One half of a toy's gearbox housing; the gears should be visible.

Origin where the motor's axis crosses the output shaft; x outward, y rearward, z up.
- The other half meets it at x = 0. Its 2 mm pegs, 2.5 long, stand at (y, z) = (−49.3, −9.8), (−18.1, 9.8), (11.3, 9.8); its 2.2 mm tapping screws enter 7.5 mm at (−17.5, −9.8), (11.3, −9.8).
- Motor: 24.4 × 12.3 mm, front face with a 6 mm boss turned rearward at y = −27.5, terminal block 7 × 3 mm on the far end at z = 9.6. It mustn't turn.
- Output bearing: 4 × 3 mm, flange seated at x = 10.9, 32 N sideways.
- Gear pin: 2 mm, at y = −10.45, ending at x = 12.0 to 12.5; its gear stops at x = 4.65.
- Plate at z = 13.5: M2.5 × 35 screw at (9.5, −22.5), M3 at (0, −61).
- Two 1.1 mm leads leave forward and get pulled.
- Cranks turn beyond x = 24.
- 10,000 a year.

The half must be clear, tough at its screw posts and accurate at two shafts, so it is moulded in polycarbonate. The room for gears and motor opens toward x = 0, and the ribs and bosses draw with 0.6° of draft from 1.2 mm walls. The web between the front screw post and the M2.5 boss runs on into the side wall, to x = 12.9: if it ended at x = 12.1, level with the boss's round, it would stop 0.2 mm short of the wall and trap a slit that can't draw.

A rib bored to 24.38 mm grips the motor, and a notch in the rib at its far end takes the terminal block and stops it turning. The bearing's seat is 3.98 mm, a light push fit: 32 N / (4 × 3 mm) = 3 MPa.

The gear pin's bore is blind. Its floor at x = 12.7 clears the longest pin and leaves 1.3 mm of wall; a 0.6 mm lead-in finds the pin as the halves close. The boss face at 4.65 stops the gear.

Screw posts have 1.9 mm pilots, 8.5 mm deep. Posts are hollow from outside, so that they sink less; where they join the walls 2.5 mm stays solid, twice the wall, and may still leave a mark. With the other half, a 0.9 mm slot pinches the leads.

The part in CadQuery (millimetres):

```python
"""Left case, lying open side down on z = 0. Its x, y and z are the brief's y + 6.5, z and x."""

import math
import cadquery as cq

PLAY = 0.2  # clearance at the motor and past the gear pin's end
DRAFT = 1
FINE_DRAFT = 0.6  # on seats, ribs and long cores
LEAD_IN = 0.3
HOLE = {2.5: 2.8, 3: 3.2}
HIP_Y = 54.5
MOTOR_Y = -21
MOTOR_D = 24.4
MOTOR_L = 12.3
MOTOR_BOSS_D = 6
BLOCK_W = 7
BLOCK_H = 3
BLOCK_AT = 9.6
MODULE = 0.5
LAY_PINION, BIG_WHEEL = (9, 0.4), (33, -0.4)
DRAWN_IN = 0.05  # the shafts stand this much closer, because the load pushes the gears apart by their bores' play
SLIP_FIT = 0.1
LIGHT_FIT = 0.02
CROWN_X = 4.6
CROWN_GAP = 0.05  # the mesh presses the crown gear against its boss
CASE_FRONT, CASE_REAR, CASE_SIZE, WALL = -46.5, 21.5, 27, 1.2
CASE_HALF, CASE_CORNER, CASE_EDGE = CASE_SIZE / 2, 3.2, 2.5
SHAFT_Y = 6.5
LAY_Y = SHAFT_Y - MODULE * (LAY_PINION[0] + BIG_WHEEL[0]) / 2 + DRAWN_IN
MOUTH_D = 11
EAR_W, EAR_T = 9, 1.5
MOUNT_X, MOUNT_Y, MOUNT_BOSS = 9.5, -16, 5.2
RIB_T, SEAT_Y, REAR_RIB_OPENING = 1, -26, 19
POST_D, POST_OFF, POST_CORE = 4.8, 9.8, 2.4
PEGS = [(-42.8, -POST_OFF), (-11.6, POST_OFF), (17.8, POST_OFF)]  # along and above the motor's axis
CASE_SCREWS = [(-11, -POST_OFF), (17.8, -POST_OFF)]
CORNER_POSTS = [PEGS[0], PEGS[2], CASE_SCREWS[1]]  # joined to the end walls over their full width
PEG_D, PEG_SOCKET = 2, 2.9
PILOT_D = 1.9
PILOT_L = 8.5
GRIP_Y, GRIP_Z, GRIP_W, GRIP_H = -42, 4.5, 0.9, 2.6  # a slot between the halves pinches the motor's leads
LAY_SHAFT_D, LAY_SHAFT_L, LAY_BOSS_D, LAY_LEAD_IN = 2, 26, 4.6, 0.6
LAY_SEAT = 14  # the lay shaft stands on the floor of a close bore in the right half, whose boss is longer for it
LAY_SHAFT_OVER = 0.5  # an ISO 2338 pin may be this much over its length; the left bore has room for it
LAY_FACE = CROWN_X + CROWN_GAP
EYELET_D = 4
EYELET_X, COLLAR_D, COLLAR_H = 10.9, 6, 0.5  # the eyelets' rims lie inside, and take the gears' end thrust


def case_body(inset):
    """The outside of a half, or with an inset the room in it."""
    outline = (
        cq.Sketch()
        .rect(CASE_REAR - CASE_FRONT - 2 * inset, CASE_SIZE - 2 * inset)
        .vertices()
        .fillet(CASE_CORNER - inset)
        .reset()
    )
    return (
        cq.Workplane(origin=((CASE_FRONT + CASE_REAR) / 2, 0, 0))
        .placeSketch(outline)
        .extrude(CASE_HALF - inset, taper=FINE_DRAFT)
        .faces(">Z")
        .edges()
        .fillet(CASE_EDGE - inset)
    )


def growth(height):
    """How far a drafted side moves out over a height."""
    return height * math.tan(math.radians(FINE_DRAFT))


def rib(x, y, length, width, base=0):
    """A rectangular rib from its base to the side wall."""
    height = CASE_HALF - base
    g = 2 * growth(height)
    return (
        cq.Workplane(origin=(x, y, base))
        .rect(length, width)
        .workplane(offset=height)
        .rect(length + g, width + g)
        .loft(ruled=True)
    )


def post(y, z):
    """A post joined to the nearest long wall."""
    g = 2 * growth(CASE_HALF)
    return (
        cq.Workplane(origin=(y, z + math.copysign(POST_D / 2, z), 0))
        .slot2D(2 * POST_D, POST_D, 90)
        .workplane(offset=CASE_HALF)
        .slot2D(2 * POST_D + g, POST_D + g, 90)
        .loft(ruled=True)
    )


def corner_post(y, z):
    """A post that fills its corner of the case."""
    low, high = [
        cq.Sketch().rect(2 * (POST_D + g), 2 * (POST_D + g)).vertices().fillet(POST_D / 2 + g).reset()
        for g in (0, growth(CASE_HALF))
    ]
    return (
        cq.Workplane(origin=(y + math.copysign(POST_D / 2, y), z + math.copysign(POST_D / 2, z), 0))
        .placeSketch(low, high.moved(cq.Location(cq.Vector(0, 0, CASE_HALF))))
        .loft(ruled=True)
    )


def case_fittings():
    """Ribs, posts and bosses, which grow toward the side wall for draft."""
    rear_rib = MOTOR_Y - MOTOR_L - 2 * PLAY - RIB_T / 2
    front_rib = MOTOR_Y + RIB_T / 2 + growth(CASE_HALF)
    fittings = rib(front_rib, 0, RIB_T, CASE_SIZE)
    for y in (SEAT_Y, rear_rib):
        fittings = fittings.union(rib(y, 0, RIB_T, CASE_SIZE))
    fittings = fittings.union(rib(GRIP_Y, GRIP_Z - GRIP_H + CASE_HALF / 2, RIB_T, CASE_HALF))
    for place in PEGS + CASE_SCREWS:
        fittings = fittings.union(corner_post(*place) if place in CORNER_POSTS else post(*place))

    # joins the front screw's post to the mounting boss, and runs into the side wall so that no slit is trapped
    y, z = CASE_SCREWS[0]
    fittings = fittings.union(
        rib((y + MOUNT_Y) / 2, z - POST_D / 2, y - MOUNT_Y, 2 * POST_D, base=MOUNT_X - MOUNT_BOSS / 2)
    )

    for y, d in ((front_rib, MOTOR_BOSS_D + 0.1), (SEAT_Y, MOTOR_D - LIGHT_FIT), (rear_rib, REAR_RIB_OPENING)):
        fittings = fittings.cut(cq.Workplane("YZ", origin=(y, 0, 0)).circle(d / 2).extrude(RIB_T, both=True))

    # the notch holds the motor's terminal block against turning
    notch_w, notch_h = BLOCK_H + PLAY / 2, BLOCK_W / 2 + PLAY / 2
    notch_top = notch_w - notch_h * math.tan(math.radians(DRAFT))
    fittings = fittings.cut(
        cq.Workplane("YZ", origin=(rear_rib, BLOCK_AT - BLOCK_H / 2 + PLAY, 0))
        .polyline([(-notch_w, 0), (notch_w, 0), (notch_top, notch_h), (-notch_top, notch_h)])
        .close()
        .extrude(RIB_T, both=True)
    )
    fittings = fittings.cut(
        cq.Workplane(origin=(GRIP_Y, GRIP_Z, 0)).rect(2 * RIB_T, GRIP_H).extrude(GRIP_W / 2, taper=3 * DRAFT)
    )

    mount = cq.Workplane("XZ", origin=(MOUNT_Y, 0, MOUNT_X))
    web_w, web_h = (MOUNT_BOSS + PLAY) / 2, CASE_HALF - MOUNT_X
    web_foot = web_w - web_h * math.tan(math.radians(2 * DRAFT))
    fittings = fittings.union(mount.circle(MOUNT_BOSS / 2).extrude(CASE_HALF, both=True))
    fittings = fittings.union(
        cq.Workplane("XZ", origin=(MOUNT_Y, 0, MOUNT_X))
        .polyline([(-web_foot, 0), (web_foot, 0), (web_w, web_h), (-web_w, web_h)])
        .close()
        .extrude(CASE_HALF, both=True)
    )

    for y, d, face in ((LAY_Y, LAY_BOSS_D, LAY_FACE), (SHAFT_Y, EYELET_D + 2 * WALL, EYELET_X)):
        fittings = fittings.union(
            cq.Workplane(origin=(y, 0, face)).circle(d / 2).extrude(CASE_HALF - face, taper=-FINE_DRAFT)
        )
    return fittings.intersect(case_body(WALL / 2))


def case_core(places, floor):
    """What the outer half of the mould forms: the hollows of the posts."""
    return (
        cq.Workplane(origin=(0, 0, floor))
        .pushPoints(places)
        .circle(POST_CORE / 2)
        .extrude(CASE_HALF + WALL - floor, taper=-FINE_DRAFT)
    )


def mount_core(way):
    """One of the two pins that form the bore of the screw through the plate."""
    return (
        cq.Workplane(cq.Plane((MOUNT_Y, 0, MOUNT_X), (1, 0, 0), (0, way, 0)))
        .circle(HOLE[2.5] / 2 - 0.05)
        .extrude(CASE_HALF, taper=-FINE_DRAFT)
    )


def eyelet_core():
    """The pin that forms the eyelet's seat, with its lead-in."""
    lead_in = cq.Solid.makeCone(
        EYELET_D / 2 + LEAD_IN, EYELET_D / 2 - LEAD_IN, 2 * LEAD_IN, cq.Vector(SHAFT_Y, 0, EYELET_X)
    )
    return (
        cq.Workplane(origin=(SHAFT_Y, 0, EYELET_X))
        .circle((EYELET_D - LIGHT_FIT) / 2)
        .extrude(CASE_HALF + COLLAR_H - EYELET_X)
        .union(cq.Workplane(obj=lead_in))
    )


def lay_core():
    """The pin that forms a blind bore for the lay shaft. Its wide lead-in finds the shaft as the case shuts."""
    floor = LAY_SHAFT_L + LAY_SHAFT_OVER - LAY_SEAT + PLAY
    r = (LAY_SHAFT_D + SLIP_FIT / 2) / 2
    mouth = r + growth(floor - LAY_FACE)
    return (
        cq.Workplane("XZ", origin=(LAY_Y, 0, 0))
        .polyline([
            (0, LAY_FACE),
            (mouth + LAY_LEAD_IN, LAY_FACE),
            (mouth, LAY_FACE + LAY_LEAD_IN),
            (r, floor),
            (0, floor),
        ])
        .close()
        .revolve(360, (0, 0, 0), (0, 1, 0))
    )


MOUNT_SEAT = MOUNT_X + MOUNT_BOSS / 2

ear_l = CASE_FRONT + CASE_CORNER + HIP_Y + EAR_W / 2
part = case_body(0).union(
    cq.Workplane(origin=(CASE_FRONT + CASE_CORNER - ear_l / 2, CASE_HALF - EAR_T / 2, 0))
    .rect(ear_l, EAR_T)
    .extrude(EAR_W / 2, taper=2 * FINE_DRAFT)
)
part = part.union(
    cq.Workplane()
    .pushPoints([(MOUNT_Y, way * (CASE_HALF - WALL / 2)) for way in (1, -1)])
    .box(MOUNT_BOSS, WALL, MOUNT_SEAT, centered=(True, True, False))
)  # flat seats for the plate and the nut
part = part.union(cq.Workplane(origin=(SHAFT_Y, 0, CASE_HALF)).circle(COLLAR_D / 2).extrude(COLLAR_H))
part = part.union(cq.Workplane(origin=(LAY_Y, 0, CASE_HALF)).circle(LAY_BOSS_D / 2).extrude(COLLAR_H, taper=DRAFT))
part = part.cut(case_body(WALL)).union(case_fittings())

cores = [case_core(PEGS, PEG_SOCKET), case_core(CASE_SCREWS, PILOT_L)]
pins_in_mould = [eyelet_core(), lay_core(), mount_core(1), mount_core(-1)]
for core in cores + pins_in_mould:
    part = part.cut(core)

part = part.cut(cq.Workplane("YZ", origin=(CASE_FRONT, 0, 0)).circle(MOUTH_D / 2).extrude(2 * WALL, both=True))
part = part.cut(cq.Workplane("XZ", origin=(-HIP_Y, 0, 0)).circle(HOLE[3] / 2).extrude(CASE_SIZE, both=True))
part = part.cut(cq.Workplane().pushPoints(PEGS).circle((PEG_D + SLIP_FIT) / 2).extrude(PEG_SOCKET))
part = part.cut(cq.Workplane().pushPoints(CASE_SCREWS).circle(PILOT_D / 2).extrude(PILOT_L, taper=FINE_DRAFT))

result = part
```
